- Draws a wooden handle of a hand plane down on its tie rod. There are two in each plane, so 16,000 a year.
- It sits in a bore 11.3 mm in diameter and 17 mm deep. The rear handle's top slopes, so its bore is 17 mm deep at the front and 19.5 mm at the back. The bore's floor is the datum, with a 7 mm hole for the rod.
- The rod has a 5.56 mm thread of 1.27 mm pitch (7/32-20) and stands 8.5 mm above the datum.
- The wood shrinks and swells by about 0.5 mm along the rod each year, and the owner retightens with a plain screwdriver.
- Tension: up to 800 N.
- It stays in view, is touched by the hand and should end level with the wood.

Sweaty hands and a visible end suggest brass. C360 also turns and taps fast, so the nut is made from bar: drilled, tapped, parted off, slotted and tumbled.

At 11.1 mm in diameter it slides into the bore, and at 17 mm long it fills the front knob's. In the rear handle its square end is level with the wood only at the front and lies 2.5 mm too deep at the back; a longer nut would stand proud at the front. It is the rear handle that must change: its top needs a flat round the bore, 16 mm across, square to the rod and 17 mm above the datum, with the step behind it rounded for the hand. The thread is 10.5 mm deep where the rod reaches 8.5 mm, so 2 mm remain to follow the shrinking wood. The hole is blind, which keeps the top closed except for its slot, 1.2 mm wide and 1.6 mm deep. About 1.6 mm of brass is left between the drill point and the slot.

The end that bears on the wood is a ring from 7 to 10.5 mm, inside a 0.3 mm chamfer. That is 48 mm², so 800 N presses with 17 MPa. This is a lot for wood across the grain, and the first tightening may bed the nut in a little.

The part in FreeCAD (millimetres):

```python
"""Barrel nut."""

from math import radians, tan

import FreeCAD as App
import Part
from FreeCAD import Vector

ROD_D, ROD_PITCH = 5.56, 1.27
NUT_D = 11.1
NUT_L = 17
NUT_TAP = (10.5, 12.5)
DRIVER_SLOT = (1.2, 1.6)
EDGE_BREAK = 0.3
DRILL_POINT = 118


def tap_drill(d, pitch):
    return round((d - pitch) * 20) / 20


def blind_thread(d, pitch, depths, point=DRILL_POINT):
    """A tapped hole that runs up from the origin."""
    r, (tapped, drilled) = tap_drill(d, pitch) / 2, depths
    thread = Part.makeCylinder(d / 2, tapped)
    drill = Part.makeCylinder(r, drilled)
    tip = Part.makeCone(r, 0, r * tan(radians(90 - point / 2)), Vector(0, 0, drilled))
    return thread.multiFuse([drill, tip])


def driver_slot(top, width, depth):
    return Part.makeBox(30, width, 2 * depth, Vector(-15, -width / 2, top - depth))


nut = Part.makeCylinder(NUT_D / 2, NUT_L)
rims = [e for e in nut.Edges if isinstance(e.Curve, Part.Circle)]
nut = nut.makeChamfer(EDGE_BREAK, rims)
nut = nut.cut(blind_thread(ROD_D, ROD_PITCH, NUT_TAP))
nut = nut.cut(driver_slot(NUT_L, *DRIVER_SLOT))

result = nut
Part.show(result)
```
